- Gives a formed plastic cover something to be screwed down by, with nothing visible outside. Ten go into each robot.
- Datum: the deck's top face, where it would meet the cover's inner face.
- Cover: ASA, 3 to 3.5 mm thick, painted outside and bare inside. Its wall leans inward by 4 degrees as it rises, and is flat or gently curved.
- Deck: 6 mm plate with a 6.6 mm hole, 17 mm in from the wall.
- An M4 steel screw comes up from below and reaches 9 mm above the deck. Some covers come off at every service.
- Load: 120 N up or down at the screw.
- The wall must not be drilled or marked.
- 4,000 a year.

At 4,000 a year, a small two-plate mould pays, and ABS bonds to ASA with methacrylate adhesive. So the boss is moulded and glued on.

The pad is 28 mm wide and 30 mm high, with its back leaning 4 degrees to lie on the wall. With 120 N acting 17 mm out, the bond sees about 0.5 MPa at its edge. The pad thins from 4.5 mm at the foot to 1.9 mm at the top, so its upper edge gives a little and doesn't peel.

An 11 mm post stands on the deck at the screw, 14 mm high, tied to the pad by a 4 mm rib. Threads in ABS would wear out with repeated service, so the post takes a heat-set M4 brass insert, 8 mm long. Its hole runs right through and leaves room for the screw's end.

All faces taper along the post, by 0.6 to 4 degrees, so that the part leaves the mould in one straight pull. Inner corners are rounded to 1.2 mm.

The model, in CadQuery:

```python
"""Cover boss."""

import math
import cadquery as cq

DRAFT = 4
BOSS_W, BOSS_H, BOSS_T, BOSS_REACH, BOSS_D, BOSS_POST = 28, 30, 3, 17, 11, 14  # bonded inside the covers
INSERT_HOLE = 5.08


def tan(degrees):
    return math.tan(math.radians(degrees))


def boss(pad):
    """A post for a threaded insert, tied by a rib to a pad that is bonded to the leaning wall at x = 0."""
    axis = cq.Workplane("XY").moveTo(-BOSS_REACH, 0)
    post = axis.circle(BOSS_D / 2).extrude(BOSS_POST, taper=1)
    rib = axis.rect(BOSS_REACH - 2, BOSS_T + 1, centered=(False, True)).extrude(BOSS_POST, taper=1)
    bore = axis.circle(INSERT_HOLE / 2).extrude(BOSS_POST, taper=0.6)

    # the rib's upright corners with the post and the pad, and its top edge against the pad
    corners = cq.selectors.BoxSelector((-BOSS_REACH, -BOSS_T, 1), (0, BOSS_T, BOSS_POST - 1))
    top = cq.selectors.BoxSelector((-BOSS_T - 2, -1, BOSS_POST - 1), (0, 1, BOSS_POST + 1))
    return pad.union(post).union(rib).edges(corners + top).fillet(1.2).cut(bore)


BOSS_SECTION = ((-BOSS_T - 1.5, 0), (0, 0), (-BOSS_H * tan(DRAFT), BOSS_H), (-BOSS_T - 1.5 + BOSS_H * tan(1), BOSS_H))

pad = (
    cq.Workplane("XZ")
    .polyline(BOSS_SECTION)
    .close()
    .extrude(BOSS_W, both=True)
    .intersect(cq.Workplane("XY").rect(BOSS_W, BOSS_W).extrude(BOSS_H, taper=2))
)

result = boss(pad)
```
